Four splayed legs carry a 30 kg drone. This part joins one leg to the flat underside of the body. The datum is the point where the leg's axis meets that underside.

1. Body: four M5 threads, 10 deep, at 7.9 and 35.9 mm inboard of the datum and 23 mm to each side.
2. Leg: tube 30 x 1, leaning out 18 degrees. Its upper end is 9.7 mm down the axis. An M5 hole crosses it 40 mm down, in the plane of the lean. There a plug 14 mm long fills the tube, so that the bolt can't crush it.
3. Landing: 1.7 kN upward at the foot, 162 mm outboard of the datum and 499 mm below it.
4. The leg must come off with hand tools.
5. Outdoor use.

Make 480 a year, all alike.

The landing load levers the inboard edge off the body, so the four screws sit there and the foot runs 24.5 mm outboard as a nose to bear on. About that nose, 1.7 kN x 138 mm = 234 N m puts about 1.5 kN on each innermost screw.

A sloping foot, a gusset and bosses on a round sleeve would waste most of a milled block. At 480 a year an investment casting in A356, heat-treated to T6, pays for its wax tool. The foot is then faced at 18 degrees, and the 30.1 mm bore is cut until the leg's end bottoms in it.

The sleeve is 35 mm outside and swells to 39 at the foot. Where the swelling starts, the sleeve alone would see 1.7 kN x 152 mm / 1,907 mm³ = 136 MPa. In T6 the alloy yields at about 165 MPa and holds; as cast it yields at about 85 MPa and would bend. A 5 mm gusset backs the foot on the side that is pulled. Two 12 mm bosses seat the M5 cross bolt.

CAD program (CadQuery, mm):

```python
"""Leg socket. The origin is the datum; z runs up the leg's axis and x points outboard, so the body's underside lies 18 degrees aslant."""

import math
import cadquery as cq

SLEEVE_D = 35
TUBE_SEAT = 30.1  # takes the tube as delivered; the leg is bolted in, not glued
CAST_LEAD_IN = 0.7
CLEAR = {3: 3.4, 4: 4.5, 5: 5.5, 6: 6.6}
FLOOR_Z = 524
POST_X = 70
FOOT_X = 98
FOOT_YS = (37, 83)
SKID_X = 268
LEG_Y = 60
SPLAY = 18
FOAM_D = 50
SKID_Z = FOAM_D / 2
LEG_REACH = (FLOOR_Z - SKID_Z) / math.cos(math.radians(SPLAY))
LEG_ROOT_X = SKID_X - (FLOOR_Z - SKID_Z) * math.tan(math.radians(SPLAY))
LEG_START, LEG_L = 18, 497
LEG_SEAT = LEG_REACH - LEG_START - LEG_L
SOCKET_L, SOCKET_FOOT_T, CROSS_BOLT_AT, CROSS_BOLT_GRIP, CROSS_BOSS_D, CROSS_HOLE = 62, 7, 40, 39.5, 12, 5.1
SOCKET_ROOT_D = 39  # the sleeve swells toward its foot, for a landing at 2 m/s
FOOT_SCREWS = [(x - LEG_ROOT_X, y - LEG_Y) for x in (POST_X, FOOT_X) for y in FOOT_YS]
FOOT_EDGE = 6.5
GUSSET_T = 5
GUSSET_L = 29
CAST_FILLET = 1.5

SIN, COS = math.sin(math.radians(SPLAY)), math.cos(math.radians(SPLAY))
FOOT_PLANE = cq.Plane((0, 0, 0), (COS, 0, -SIN), (SIN, 0, COS))  # the body's underside, in the leg's frame


def inside_corners(part):
    corners = []
    faces = [(face, face.Edges()) for face in part.Faces()]
    for edge in part.Edges():
        middle = edge.positionAt(0.5)
        normals = [face.normalAt(middle) for face, edges in faces if any(edge.isSame(e) for e in edges)]
        if len(normals) == 2 and normals[0].dot(normals[1]) < 0.99 and part.isInside(middle + (normals[0] - normals[1]).normalized() * 0.05):
            corners.append(edge)
    return corners


def cross_pin(d):
    return cq.Workplane("YZ", origin=(0, 0, -CROSS_BOLT_AT)).circle(d / 2).extrude(CROSS_BOLT_GRIP / 2, both=True)


def leg_socket_casting():
    sleeve = (
        cq.Workplane("XZ")
        .polyline([(0, -SOCKET_L), (SLEEVE_D / 2, -SOCKET_L), (SLEEVE_D / 2, -CROSS_BOLT_AT + CROSS_BOSS_D / 2 + 2), (SOCKET_ROOT_D / 2, 0), (SOCKET_ROOT_D / 2, 10), (0, 10)])
        .close()
        .revolve(360, (0, 0), (0, 1))
        .cut(cq.Workplane(FOOT_PLANE).rect(100, 100).extrude(50))
    )

    (back, near), (front, _) = FOOT_SCREWS[0], FOOT_SCREWS[2]
    half, nose = FOOT_EDGE - near, SOCKET_ROOT_D / 2 + 5
    outline = [(back - FOOT_EDGE, -half), (front + 5, -half), (nose, -13), (nose, 13), (front + 5, half), (back - FOOT_EDGE, half)]
    sketch = (
        cq.Sketch()
        .polygon(outline + outline[:1])
        .vertices("<Y or >Y")
        .fillet(FOOT_EDGE)
        .reset()
        .vertices(">X")
        .fillet(14)
        .reset()
    )
    foot = cq.Workplane(FOOT_PLANE).placeSketch(sketch).extrude(-SOCKET_FOOT_T)

    toe = FOOT_PLANE.toWorldCoords((back - 2, 0, 1 - SOCKET_FOOT_T))
    gusset = (
        cq.Workplane("XZ")
        .polyline([(toe.x, toe.z), (-SLEEVE_D / 2 + 1, -GUSSET_L), (-SLEEVE_D / 2 + 1, 3)])
        .close()
        .extrude(GUSSET_T / 2, both=True)
    )

    casting = sleeve.union(foot).union(gusset).union(cross_pin(CROSS_BOSS_D))
    return casting.newObject(inside_corners(casting.val())).fillet(CAST_FILLET)


def make_leg_socket():
    bore = (
        cq.Workplane("XZ")
        .polyline([(0, -SOCKET_L), (TUBE_SEAT / 2 + CAST_LEAD_IN, -SOCKET_L), (TUBE_SEAT / 2, -SOCKET_L + CAST_LEAD_IN), (TUBE_SEAT / 2, -LEG_SEAT), (0, -LEG_SEAT)])
        .close()
        .revolve(360, (0, 0), (0, 1))
    )
    screws = cq.Workplane(FOOT_PLANE).pushPoints(FOOT_SCREWS).circle(CLEAR[5] / 2).extrude(-SOCKET_FOOT_T)
    return leg_socket_casting().cut(bore).cut(cross_pin(CROSS_HOLE)).cut(screws)


result = make_leg_socket()
```
